Tile slides on bare wet aluminium, so the rolling table of a tile saw needs a facing that grips on the left of the blade, and that also shows the user 45 degree lines. Measure x back from the fence's face and y left from the blade's plane. The sunk bed is 3 mm below the working surface, with a metal rim that ends 1 mm below that surface. The bed starts at x = 4.3 and runs out to y = 190, and the blade's groove takes up y = 0 to 4. A triangular recess with corners at (254, 88), (254, 170) and (330, 88) must stay open, and the bed ends at x = 340. Its rear left corner is cut off by a straight edge from (246, 190) to (340, 82). It carries up to 15 kg of stone, in water and grit. Quantity: 3,000 a year.

EPDM rubber grips wet tile and stands up to water. The mat is moulded, since its grooves then cost nothing extra, and it is bonded into the bed.

It is 3 mm thick, so its top stands 1 mm above the metal rim and the tile touches only rubber. The outline keeps a little over 1 mm from the front and left edges of the bed and 0.5 mm from the blade's groove, so the mat drops in without trimming. Behind x = 245 it reaches out only to y = 83, and it ends at x = 324, which leaves the triangular recess open.

Four grooves run at 45 degrees to the cut, 98 mm apart along it, and one runs square across where the mat narrows. They are 7 mm wide and 2 mm deep, which leaves 1 mm of rubber beneath.

The model, in CadQuery:

```python
"""Left mat. x runs toward the fence and y to the right, so the brief's x and y are both negative here; z = 0 is the working surface."""

import cadquery as cq

TABLE_W = 356
TABLE_L = 249
NOSE_L = 97
NOSE_W = 132
TABLE_Y = -18
MAT_T = 3
GROOVE_W = 8
GUIDE_FIRST, GUIDE_PITCH, GUIDE_W = -174, 98, 7

TABLE_LEFT = TABLE_Y - TABLE_W / 2
NOSE_X, NOSE_Y = -TABLE_L - NOSE_L, TABLE_Y - NOSE_W / 2

wide, nose = TABLE_LEFT + 7, NOSE_Y + 1
edge, tip = -(GROOVE_W / 2 + 0.5), NOSE_X + 22
plan = [(-5.5, edge), (-5.5, wide), (4 - TABLE_L, wide), (4 - TABLE_L, nose), (tip, nose), (tip, edge)]
pad = cq.Workplane("XY").polyline(plan).close().extrude(-MAT_T)

line = (
    cq.Workplane("XZ")
    .polyline([(-GUIDE_W / 2, 0), (0.5 - GUIDE_W / 2, -2), (GUIDE_W / 2 - 0.5, -2), (GUIDE_W / 2, 0)])
    .close()
    .extrude(TABLE_W, both=True)
)
pad = pad.cut(line.translate((1 - TABLE_L, 0, 0)))

slanted = line.rotate((0, 0, 0), (0, 0, 1), -45)
for k in range(4):
    pad = pad.cut(slanted.translate((GUIDE_FIRST + k * GUIDE_PITCH, 0, 0)))

result = pad
```
